A 1 tonne rope puller hangs from its anchor by a swivel. This part links the frame to a clevis and lets the clevis spin. 60,000 a year.

Dimensions are from the axis of the frame's nose bolt.
- It swings on a hardened tube, 12 mm outside, between two straps 6.5 mm apart. The strap ends reach up to 12.8 mm from the axis.
- The clevis's crown is 3.5 mm thick with a 10.8 mm hole. Its face toward the frame lies 24 mm from the axis.
- The clevis must turn freely round the stem and never come off. Its legs point away from the frame, and their tips leave a 14.5 mm opening for a tool.
- Straight pull of 9.8 kN.
- Outdoors, with mud and a little oil.
- No welding is available, and users would undo a screwed joint.

The stem must change from a flat eye between the straps to a round post in the clevis, and one drop forging does both. I choose 23MnB4, left soft, because the end must still be formed into a head after the clevis is on. It is drilled and zinc plated.

The eye is 5.6 mm thick, 26 mm across and bored 12.4 mm. Its two sides give about 72 mm², so the pull makes 136 MPa. Seven degrees of draft let it leave the dies. It stays flat to 13.5 mm from the axis, past the strap ends, and only then swells to a 13 mm neck, too wide for the clevis's hole.

A 10 mm shank passes through the crown at 125 MPa. Its end is spun to a head 14 mm across and 4 mm high, which just passes the 14.5 mm opening. The head sits 0.3 mm below the crown, so the clevis stays free. The soft steel will bed in a little at first.

The part in CadQuery (millimetres):

```python
"""Stem."""

from math import acos, cos, sin
import cadquery as cq

PIVOT_PLAY = 0.4
AXLE_TUBE = 12
STEM_EYE_D, STEM_EYE_T, STEM_NECK_D, STEM_D, STEM_HEAD, DRAFT = 26, 5.6, 13, 10, (14, 4), 7
CLEVIS_T = 3.5
CLEVIS_TOP = 24
STEM_CONE_Y, STEM_NECK_Y = -13.5, -18  # once clear of the straps, the flat eye swells to the round neck
END_FLOAT = 0.3


def teardrop(wide_r, narrow_r, pitch):
    """Two rounds, at the origin and down Y, and their tangents."""
    lean = acos((wide_r - narrow_r) / pitch)
    across, down = sin(lean), cos(lean)
    return (
        cq.Workplane("XY")
        .moveTo(wide_r * across, -wide_r * down)
        .threePointArc((0, wide_r), (-wide_r * across, -wide_r * down))
        .lineTo(-narrow_r * across, -pitch - narrow_r * down)
        .threePointArc((0, -pitch - narrow_r), (narrow_r * across, -pitch - narrow_r * down))
        .close()
    )


head = STEM_HEAD
drilled = True

under = CLEVIS_TOP + CLEVIS_T + END_FLOAT
eye = (
    teardrop(STEM_EYE_D / 2, STEM_NECK_D / 2 - 1, -STEM_NECK_Y)
    .extrude(STEM_EYE_T / 2, taper=DRAFT)
    .faces(">Z").edges().fillet(1.5)
    .mirror("XY", union=True)
)
shank = (
    cq.Workplane("XY")
    .polyline([
        (0, STEM_CONE_Y), (STEM_EYE_T / 2 - 0.4, STEM_CONE_Y), (STEM_NECK_D / 2, STEM_NECK_Y), (STEM_NECK_D / 2, 1 - CLEVIS_TOP), (STEM_D / 2, END_FLOAT - CLEVIS_TOP),
        (STEM_D / 2, -under), (head[0] / 2, -under), (head[0] / 2, 0.6 - under - head[1]), (0, -under - head[1]),
    ])
    .close()
    .revolve(360, (0, 0, 0), (0, 1, 0))
)
stem = eye.union(shank)
if drilled:
    stem = stem.cut(cq.Workplane("XY").circle((AXLE_TUBE + PIVOT_PLAY) / 2).extrude(STEM_EYE_T, both=True))

result = stem
```
